- Keeps a cable plug in place inside the connection room of a robot's motor, which shakes and reaches 113 °C.
- A fitter lifts the plug out by hand to mate it, then presses it back. No tool, no loose parts.
- Plug: 26 long, 13 wide, 16 high, with smooth sides; its leads leave at one end and the mating plug enters at the other, so the ends must stay open from 0.875 above its underside, where the lowest contact chamber begins.
- Mounting: a flat boss, 10 across, with one M3 thread under the plug's middle. The screw's head is 1.65 high.
- 6,000 a year.

Pressing in and lifting out by hand asks for a spring clip. I stamp and bend it from 0.4 mm strip of 301, which keeps its spring at this heat.

Two arms, 12 wide, stand 0.5 off the plug's sides and bend inward from 1 below its top. Its top edges hold each arm open by about 0.27, so the arms press it down onto the screw's head. The waist overlaps the plug by about 0.7 on each side, then flares out to guide it in. Spreading an arm by that much over some 17.5 mm bends it to 3 x 190,000 x 0.4 x 0.74 / (2 x 17.5²) = 275 MPa, low for spring strip, so it can be opened often.

The arms don't stop the plug from sliding lengthways. Two tabs, 7 wide and 2.8 high, do that with 0.3 of play at each end, and are low enough to leave the leads free. At the mouth the tab stands 0.75 above the plug's underside, 0.125 below the foot of the lowest chambers. A tab 3.4 high would stand 1.35 above it, almost 0.5 too high, and block the mating plug. The tabs' bend is 1.6 inside, like the arms', as a bend of 2.4 would take up the whole tab. It ends 2.0 above the boss, just below the plug; that leaves 0.75 of upright tab to stop the plug. The fit of the mating plug is still to be tested. The plug rests on the screw's head, so the arms are measured from there: 2.05 above the boss.

The part in build123d (millimetres):

```python
"""Plug holder. A spring clip that opens toward +x: two arms hook over the plug, and two tabs stop its ends. The plug is lifted out on its leads to be mated, and pressed back in."""

from build123d import *

CLEAR = {3: 3.4, 4: 4.5, 5: 5.5, 6: 6.6}
PLUG_L = 26
PLUG_W = 13
PLUG_H = 16
HOLDER_T, HOLDER_W, HOLDER_BEND, HOLDER_PLAY, HOLDER_HOOK, HOLDER_FLARE = 0.4, 12, 1.6, 0.5, 1.8, 3.4
STOP_W, STOP_H, STOP_PLAY, STOP_BEND = 7, 2.8, 0.3, 1.6  # the holder's end tabs, which stay below the plug's lowest contact chamber


def both_sides(half):
    return half + [(x, -y) for x, y in half[::-1] if abs(y) > 1e-6]


def bent_strip(middle, thickness, radius):
    """The section of a strip along a middle line, bent at each corner to an inner radius."""
    with BuildSketch() as section:
        with BuildLine():
            FilletPolyline(*middle, radius=radius + thickness / 2)
        trace(line_width=thickness)
    return section.sketch


BUTTON_HEADS = {3: (5.7, 1.65, 2), 5: (9.5, 2.75, 3)}  # across, high, key
PLUG_LIFT = HOLDER_T + BUTTON_HEADS[3][1]  # the plug lies on the head of its holder's screw
HOLDER_SIDE, HOLDER_KNEE = PLUG_W / 2 + HOLDER_PLAY + HOLDER_T / 2, PLUG_LIFT + PLUG_H - 1
HOLDER_WAIST = HOLDER_KNEE + 2.5
HOLDER_LINE = both_sides([(HOLDER_WAIST + HOLDER_FLARE, HOLDER_HOOK - HOLDER_FLARE - HOLDER_SIDE), (HOLDER_WAIST, HOLDER_HOOK - HOLDER_SIDE), (HOLDER_KNEE, -HOLDER_SIDE), (HOLDER_T / 2, -HOLDER_SIDE)])
STOP_SIDE = PLUG_L / 2 + STOP_PLAY + HOLDER_T / 2
STOP_LINE = both_sides([(STOP_H, -STOP_SIDE), (HOLDER_T / 2, -STOP_SIDE)])

with BuildPart() as holder:
    extrude(bent_strip(HOLDER_LINE, HOLDER_T, HOLDER_BEND), HOLDER_W, dir=(0, 0, 1))
    extrude(Plane.XZ.shift_origin((0, 0, HOLDER_W / 2)) * bent_strip(STOP_LINE, HOLDER_T, STOP_BEND), STOP_W / 2, both=True)
    with Locations(Location((HOLDER_T, 0, HOLDER_W / 2), (0, 90, 0))):
        Hole(CLEAR[3] / 2, HOLDER_T)

result = holder.part
```
